- Job: a sealed hood that holds a two-axis inclinometer level on a pipe crawler's chassis and passes the chassis wiring through two sockets.
- Datum: x = 0 on the chassis centre line, y forward, z = 0 under the floor plate.
- Floor plate, 4 mm thick: closes the hood from below. It spans x 24 to 101, y −9 to 50, and starts at x = 11 where y is above 19. Its six 3.4 mm holes lie at x 29, 61, 93 and y 11, 46.5.
- Screw heads 8 mm wide on the floor at (33, −3.5), (91, −3.5) and (17, 40) must stay reachable.
- Inclinometer: foot 24 x 20 mm, 16 mm high, two 3.4 mm holes 18 mm apart.
- Two M12 x 1.5 sockets face forward: 8 mm stubs, plugs 15 mm across.
- The deck's rear bar hangs at z = 78.8.
- Wet, rusty pipe, IP67. Six a year.

Six a year do not pay for a casting pattern, so the hood is milled from a 6061 block and painted.

The room is 62 x 22 mm, which leaves 1 mm each side of the sensor's 20 mm foot. Its 5.2 mm corners suit a 10 mm cutter. The inclinometer hangs from the ceiling at z = 28, clear of any water on the floor. The roof is 9 mm thick, so the sensor's M3 holes end blind with 3 mm left and cannot leak.

The front wall is 10 mm thick and takes the whole 8 mm stub of each socket. The ports stand 20 mm apart, which leaves 5 mm between plugs.

A groove 2.7 wide and 1.5 deep in the underside takes a 2 mm cord. It runs about 1 mm outside the room, and the six M3 floor threads lie outside it, so no screw crosses the seal. A small block stands out on the left, clear of the floor screw there.

The part in CadQuery (millimetres):

```python
"""Tilt box."""

import cadquery as cq

BOTH = (1, -1)

PITCH = {2: 0.4, 2.5: 0.45, 3: 0.5, 4: 0.7, 5: 0.8, 6: 1, 8: 1.25, 10: 1.5, 12: 1.5, 14: 1, 16: 1.5, 20: 1.5}
GROOVE_W = 2.7
GROOVE_DEPTH = 1.5
PLUG_THREAD = 12
TILT_BOX_X, TILT_BOX_Y, TILT_BOX_H, TILT_FLOOR_T = (24, 98), (8, 50), 37, 4
TILT_BOSS_X, TILT_BOSS_Y = 12, (20, 33)
TILT_PORT_X, TILT_PORT_Z = (39, 59), 20
TILT_SENSOR, TILT_CEILING, TILT_SENSOR_SCREW = (77, 29), 28, 9
TILT_FLOOR_SCREWS = [(x, y) for x in (29, 61, 93) for y in (11, 46.5)]


def block(x, y, z):
    """A box between the limits (low, high) on each axis."""
    return cq.Workplane("XY", origin=(x[0], y[0], z[0])).box(x[1] - x[0], y[1] - y[0], z[1] - z[0], centered=False)


def room(by, z):
    """The rounded room of the box, grown sideways by an amount."""
    x = (TILT_BOX_X[0] + 6 - by, TILT_BOX_X[1] - 6 + by)
    y = (TILT_BOX_Y[0] + 10 - by, TILT_BOX_Y[1] - 10 + by)
    return block(x, y, z).edges("|Z").fillet(5.2 + by)


def tapped(z, points, d, depth):
    """Cutters for blind tapped holes that go up from z."""
    start = cq.Workplane("XY", origin=(0, 0, z)).pushPoints(points)
    thread = start.circle(d / 2).extrude(depth)
    drill = start.circle(round(d - PITCH[d] + 0.01, 1) / 2).extrude(depth + 2 * PITCH[d])
    return thread.union(drill)


TILT_SEAL = 2.4
TILT_SENSOR_SCREWS = [(TILT_SENSOR[0] + s * TILT_SENSOR_SCREW, TILT_SENSOR[1]) for s in BOTH]


def hood(edge, top):
    """A rounded block with the boss on its left side."""
    left, (near, far) = TILT_BOX_X[0], TILT_BOSS_Y
    z = (TILT_FLOOR_T, top)
    boss = block((TILT_BOSS_X, left + 4), TILT_BOSS_Y, z).edges("|Z and <X").fillet(2)
    return (
        block(TILT_BOX_X, (edge, TILT_BOX_Y[1]), z)
        .edges("|Z")
        .fillet(4)
        .union(boss)
        .edges("|Z")
        .edges(cq.selectors.BoxSelector((left - 0.5, near - 0.5, 0), (left + 0.5, far + 0.5, top)))
        .fillet(4.2)
    )


def make_tilt_box():
    """A hood with the inclinometer under its roof; z = 0 is the floor plate's underside, so the hood starts at z = 4."""
    rear, front = TILT_BOX_Y
    box = hood(rear - 6, TILT_FLOOR_T + 3).union(hood(rear, TILT_BOX_H))
    box = box.cut(room(0, (0, TILT_CEILING)))

    groove_z = (TILT_FLOOR_T, TILT_FLOOR_T + GROOVE_DEPTH)
    groove = room(TILT_SEAL + GROOVE_W / 2, groove_z).cut(room(TILT_SEAL - GROOVE_W / 2, groove_z))
    box = box.cut(groove)

    box = box.cut(tapped(TILT_FLOOR_T, TILT_FLOOR_SCREWS, 3, 7))
    box = box.cut(tapped(TILT_CEILING, TILT_SENSOR_SCREWS, 3, 5))
    ports = (
        cq.Workplane("XZ", origin=(0, front, 0))
        .pushPoints([(x, TILT_PORT_Z) for x in TILT_PORT_X])
        .circle(PLUG_THREAD / 2)
        .extrude(12)
    )
    return box.cut(ports)


result = make_tilt_box()
```
